- Keeps chips and dust out of the wedge drive in the middle of a gripper's finger side.
- Datum: the seat on the body, centred on the gripper; X along the jaws' travel, Y across.
- The seat is 39.8 long in X, between two steps. In Y it is open at both ends and 34.8 wide.
- Openings to cover: a slot 16 wide in Y along the whole seat, and a cross slot 6 wide that reaches Y ±16.8 with its chamfer.
- Four M3 threads on 28 x 23, 5 deep.
- The jaws slide 0.4 below the seat. Further out they rise to 2.4 above it, and that rise comes in to X ±20 when closed.
- Fingers may pass over the middle at 2.4 above the seat, so nothing may stand higher.
- No working load. 800 a year; removed for repairs.

Everything must fit under the fingers, 2.4 mm above the seat. A flat sheet 2 mm thick with countersunk M3 screws stays 0.4 below them, and it is thick enough for the countersinks, 6.72 across.

The plate is 39 x 34. In X that leaves 0.4 to each step of the seat and 0.5 to the closed jaws. In Y it overlaps the ends of the cross slot by 0.2.

I use stainless steel 304, which needs no coating. The outline is laser-cut, so it needs no tool of its own, and the four holes are drilled and countersunk in a jig. The holes are 4 mm, so the M3 shanks pass freely, but the countersinks centre the heads and leave no room for errors of position. A hole that is 0.2 off lifts its screw's head by up to 0.2, half of what is left under the fingers, so the jig must place the holes well within that. Corners are rounded to R2.

The model, in FreeCAD:

```python
"""Cover plate."""

import FreeCAD as App
import Part
from FreeCAD import Vector

PLATE_L = 39
PLATE_W = 34
PLATE_T = 2
PLATE_R = 2
PLATE_SCREW_X = 28
PLATE_SCREW_Y = 23
PLATE_HOLE, PLATE_SINK_D = 4, 6.72  # countersinks for ISO 10642 M3

plate = Part.makeBox(PLATE_L, PLATE_W, PLATE_T, Vector(-PLATE_L / 2, -PLATE_W / 2, 0))
corners = [e for e in plate.Edges if e.BoundBox.ZLength > PLATE_T / 2]
plate = plate.makeFillet(PLATE_R, corners)

sink_depth = (PLATE_SINK_D - PLATE_HOLE) / 2  # 90 degree countersink
for x in (-PLATE_SCREW_X / 2, PLATE_SCREW_X / 2):
    for y in (-PLATE_SCREW_Y / 2, PLATE_SCREW_Y / 2):
        hole = Part.makeCylinder(PLATE_HOLE / 2, PLATE_T, Vector(x, y, 0))
        sink = Part.makeCone(PLATE_HOLE / 2, PLATE_SINK_D / 2, sink_depth,
                             Vector(x, y, PLATE_T - sink_depth))
        plate = plate.cut(hole).cut(sink)

result = plate.removeSplitter()
Part.show(result)
```
